This part closes the top of the welded box head of an excavator grapple and carries the plate that the excavator's hitch is fixed to. Datum: the head's vertical axis.

- Side walls, 15 mm thick, have their outer faces at x = ±270 and run to y = ±272. End walls join them, with their inner faces at y = -207 and y = 235. The walls' tops slope by 4°, up toward +y, and this part lies on them.
- The plate above is held by twelve M20 screws of class 10.9 in two rows at x = ±234, at 75 mm pitch, centred on y = 0. They reach 21 mm into this part.
- Two motors with flanges 116 mm square, centred at x = ±144, and a housing of 140 mm on the axis are lowered through it after welding. Hoses are connected by hand from above.
- Worst load: a tipping moment of 45 kNm from prying.
- Outdoor use, wet and dirty.
- 150 a year.

The part has to hold twelve screws and still leave a large way in, so it is a frame cut from plate: S355, 25 mm thick, laser-cut to 540 x 544 mm and welded to the walls.

The opening is 410 x 380 mm. Across x the motor flanges reach 202 mm from the axis, so each passes with 3 mm to spare. Corners of R30 avoid sharp notches.

The screw rows stand 29 mm outside the opening's edge. The holes end 11 mm inside the side walls and 9.5 mm inside the front wall, the nearer end wall, so no screw runs into a wall. If the whole moment acts across the rows, each screw takes 45 / 0.468 / 6 = 16 kN. The grapple turns under the head, so the moment can also act along the rows, and that is worse: each end screw then takes 45 x 0.1875 / (4 x (0.0375² + 0.1125² + 0.1875²)) = 43 kN. On the 245 mm² of an M20 thread this is 175 MPa, well below the 830 MPa proof stress of class 10.9. The thickness gives the full 21 mm of thread and lets the tap run through.

The holes are drilled and tapped in a jig after welding, because the heat would shift a pattern made earlier.

The model, in FreeCAD:

```python
"""Top plate, drawn flat with its underside on z = 0; in the head it is tilted by 4 degrees about X, up toward +Y."""

import FreeCAD as App
import Part
from FreeCAD import Vector

BASE_W = 544
WALL_X = 255
WALL_T = 15
TOP_T = 25
TOP_OPENING = (410, 380, 30)
ADAPTER_BOLT = (20, 35)
ADAPTER_ROW_X, ADAPTER_ROW, ADAPTER_STEP = 234, 6, 75
ADAPTER_HOLES = [(s * ADAPTER_ROW_X, (k - (ADAPTER_ROW - 1) / 2) * ADAPTER_STEP) for s in (-1, 1) for k in range(ADAPTER_ROW)]

width = 2 * (WALL_X + WALL_T)
plate = Part.makeBox(width, BASE_W, TOP_T, Vector(-width / 2, -BASE_W / 2, 0))

open_x, open_y, open_r = TOP_OPENING
opening = Part.makeBox(open_x, open_y, TOP_T, Vector(-open_x / 2, -open_y / 2, 0))
corners = [e for e in opening.Edges if abs(e.CenterOfMass.z - TOP_T / 2) < 0.01]
opening = opening.makeFillet(open_r, corners)

holes = [Part.makeCylinder(ADAPTER_BOLT[0] / 2, TOP_T, Vector(x, y, 0)) for x, y in ADAPTER_HOLES]

result = plate.cut([opening] + holes)
Part.show(result)
```
